A hand lever turns a 12 mm shaft through 40° to lift a platform. We need the hub between the two, 60 a year. Sizes are from the shaft's axis, with the lever down and pointing forward.

The lever has a spigot of 9 x 12 mm, bonded in. Its axis is 7 mm above the shaft's, and its shoulder sits 22 mm ahead. The shaft has a 3 mm cross pin that rises 20° toward the rear; it must be driven out through the front slot when the lever is up.

The hub works in a slot 12.8 mm wide with 3.5 mm inside corners. The slot must stop the lever both ways: its floor is level with the shaft's axis and begins 17 mm ahead, and its upper edge is 2.4 mm ahead and 19 mm up.

Someone may lean on the grip with 100 N, 211 mm beyond the shoulder. With its brake tightened, the loaded shaft takes up to 6.5 N·m to turn.

Leaning on the grip bends the joint with 100 N x 211 mm = 21 N·m, in a hub that can only be 12 mm wide. That calls for alloy steel. The hub is milled in profile and reamed.

It is a 13 mm radius round the shaft with a nose that reaches 22 mm forward. The nose's flat underside lies level with the shaft's axis and lands on the slot's floor. Its flat top, 13 mm up, meets the slot's upper edge after 40°. So both stops act on the hub and spare the shaft any twist.

The 9 mm socket leaves walls of 1.5 mm at the sides and above. The hollow nose still has a section modulus of about 215 mm³ at its top, so the 21 N·m gives roughly 100 MPa. The nose's upper edges are rounded to 4 mm and clear the slot's corners.

The pin hole runs right through at 20°. At 6.5 N·m each end of the pin carries 540 N, or 77 MPa of shear.

CAD program (CadQuery, mm):

```python
"""Lever hub."""

from math import cos, radians, sin
import cadquery as cq

MILL_R = 3.5  # inside corners left by a 6 mm cutter


def polar(radius, angle):
    return radius * cos(radians(angle)), radius * sin(radians(angle))


SHAFT_D = 12
LEVER_SWING = 40
HUB_W = 12
HUB_R = 13
HUB_NOSE = 22
HUB_NECK = 9.5
LEVER_RISE = 7
LEVER_SPIGOT = (9, 12)


def reamed(plane, d, depth):
    """Blind hole for a fit; the drill runs on past the reamer."""
    return (
        cq.Workplane(plane)
        .circle(d / 2)
        .extrude(depth)
        .union(cq.Workplane(plane).circle(round(d - 0.2, 1) / 2).extrude(depth + 1))
    )


hub = (
    cq.Workplane("YZ")
    .moveTo(0, HUB_R)
    .lineTo(-HUB_NOSE, HUB_R)
    .lineTo(-HUB_NOSE, 0)
    .lineTo(-HUB_R, 0)
    .threePointArc(polar(HUB_R, -45), (0, HUB_R))
    .close()
    .extrude(HUB_W / 2, both=True)
    .edges(cq.selectors.NearestToPointSelector((0, -HUB_R, 0)))
    .fillet(MILL_R)
)

# the nose's corners clear those of its room
neck = cq.Workplane("XZ", origin=(0, -HUB_NECK, 0))
rounded = neck.rect(HUB_W, 2 * HUB_R).extrude(HUB_NOSE - HUB_NECK).edges("|Y").fillet(4)
corners = (
    neck.center(0, HUB_R * 3 / 4)
    .rect(HUB_W, HUB_R / 2)
    .extrude(HUB_NOSE - HUB_NECK)
    .cut(rounded)
)
hub = hub.cut(corners)

hub = hub.cut(cq.Workplane("YZ").circle(SHAFT_D / 2).extrude(HUB_W / 2, both=True))

# with the lever up, its pin is driven out through the slot
pin_plane = cq.Plane(
    origin=(0, *polar(HUB_R, LEVER_SWING / 2)),
    xDir=(1, 0, 0),
    normal=(0, *polar(-1, LEVER_SWING / 2)),
)
hub = hub.cut(cq.Workplane(pin_plane).circle(3 / 2).extrude(2 * HUB_R))

spigot_plane = cq.Plane(origin=(0, -HUB_NOSE, LEVER_RISE), xDir=(1, 0, 0), normal=(0, 1, 0))
hub = hub.cut(reamed(spigot_plane, LEVER_SPIGOT[0], LEVER_SPIGOT[1] + 0.5))

result = hub
```
